- Hollow shaft of the frameless motor in a robot's wrist; a welding torch's cable runs through it.
- Datum: the shaft's rear end, z = 0.
- Pressed on, all with 45 mm bores: ball bearing z = 0 to 7, encoder ring 7 to 14, brake hub 14 to 26.
- Magnet ring: 45 mm bore, z = 28.5 to 46, glued.
- Reducer's wave generator: 45 mm bore, pressed on from z = 47 to 59.
- The fixed brake body, 53 mm bore, surrounds the shaft up to z = 28.
- A cable liner inside is 39 mm across; it turns slowly with the tool flange.
- 0.7 N m rated, up to 3,600 rpm.
- 40 a year.

Everything outside has a 45 mm bore and the liner inside is 39 mm, so the wall is all that is left to choose. A 41 mm bore clears the liner by 1 mm all round and leaves a 2 mm wall. Twice the rated torque stresses that by less than 1 MPa. The wall is there for roundness and for the press fits, which is why it is 42CrMo4.

A collar, 49 mm across and 2 mm wide, sits at z = 26 to 28. The brake hub, encoder ring and bearing are pressed on against it from the rear. The magnets and the wave generator go on from the front. The collar still clears the brake body by 2 mm.

The shaft is 59 mm long, turned from bar in two chuckings. Both seats are then ground in one setting, so that bearing, magnets and generator run true to each other. The rear seat is 45.01 mm for its press fit.

CAD program (build123d, mm):

```python
"""Rotor shaft. Brake hub, encoder ring and bearing are pressed on up to its collar; the magnets are glued on beyond it.
Its rear end, the brief's z = 0, lies at z = 48 here."""

import math
from collections import namedtuple
from build123d import *

PRESS = 0.02
ENCODER_X = 55
COLLAR_X = 74
STATOR_X = 76
ROTOR_X1 = 107
HOLLOW_D = 41
ROTOR_BEARING = (45, 58, 7)
ROTOR_COLLAR = 49
Thread = namedtuple("Thread", "pitch clear head key")
ISO = {3: Thread(0.5, 3.4, 5.5, 2.5), 4: Thread(0.7, 4.5, 7, 3), 5: Thread(0.8, 5.5, 8.5, 4), 6: Thread(1, 6.6, 10, 5), 8: Thread(1.25, 9, 13, 6),
       10: Thread(1.5, 11, 16, 8), 12: Thread(1.75, 13.5, 18, 10), 16: Thread(2, 17.5, 24, 14), 20: Thread(2.5, 22, 30, 17)}
WAYS = {"+X": Vector(1, 0, 0), "-X": Vector(-1, 0, 0), "+Y": Vector(0, 1, 0), "-Y": Vector(0, -1, 0), "+Z": Vector(0, 0, 1), "-Z": Vector(0, 0, -1)}
MIDDLE = (0, 0)
CUT = Mode.SUBTRACT
DRILL_POINT = math.tan(math.radians(31))


def point(side, level, at):
    a, b = at
    return Vector(*{"X": (level, a, b), "Y": (a, level, b), "Z": (a, b, level)}[side[-1]])


def facing(side, level, at=MIDDLE):
    return Plane(point(side, level, at), x_dir=WAYS["+Y" if side[-1] == "X" else "+X"], z_dir=WAYS[side])


def pitch_of(hole):
    return hole.fine or ISO[hole.d].pitch


def drilled(hole):
    """The drill's diameter, and how deep its full diameter goes."""
    if hole.kind == "tap":
        return round((hole.d - pitch_of(hole)) * 20) / 20, hole.depth + 2 * pitch_of(hole)
    return (hole.d - 0.25, hole.depth + 1) if hole.kind == "ream" else (hole.d, hole.depth)


def drill(holes):
    """Drilled, tapped, reamed and flat-bottomed ("sink") holes. Threads stand at their major diameter."""
    tools = []
    for h in holes:
        d, end = drilled(h)
        below = [(d / 2, -h.depth), (d / 2, -end)] if d < h.d else []
        outline = [(0, 0), (h.d / 2, 0), (h.d / 2, -h.depth), *below, (0, -end - (d / 2 * DRILL_POINT if h.kind != "sink" else 0))]
        section = Face(Wire.make_polygon([(x, 0, z) for x, z in outline]))
        tools.append(Solid.revolve(section, 360, Axis.Z).moved(facing(h.side, h.level, h.at).location))
    add(tools, mode=CUT)


def turn(axis, profile, at=MIDDLE, mode=Mode.ADD):
    """A profile of (radius, place along the axis), revolved about an axis through at."""
    face = Face(Wire.make_polygon([point(axis, s, (at[0] + r, at[1])) for r, s in profile]))
    revolve(face, Axis(point(axis, 0, at), WAYS["+" + axis]), mode=mode)


ROTOR_SHAFT_STEPS = [(ROTOR_BEARING[0] + PRESS / 2, ENCODER_X - ROTOR_BEARING[2], COLLAR_X), (ROTOR_COLLAR, COLLAR_X, STATOR_X), (ROTOR_BEARING[0], STATOR_X, ROTOR_X1)]
bore = HOLLOW_D
steps = ROTOR_SHAFT_STEPS
holes = ()
lead = 0.5

outside = [(d / 2, z) for d, z0, z1 in steps for z in (z0, z1)]
(r0, z0), (r1, z1) = outside[0], outside[-1]
with BuildPart() as part:
    turn("Z", [(bore / 2, z0), (r0 - lead, z0), (r0, z0 + lead), *outside[1:-1], (r1, z1 - lead), (r1 - lead, z1), (bore / 2, z1)])
    if holes:
        drill(holes)

result = part.part
```
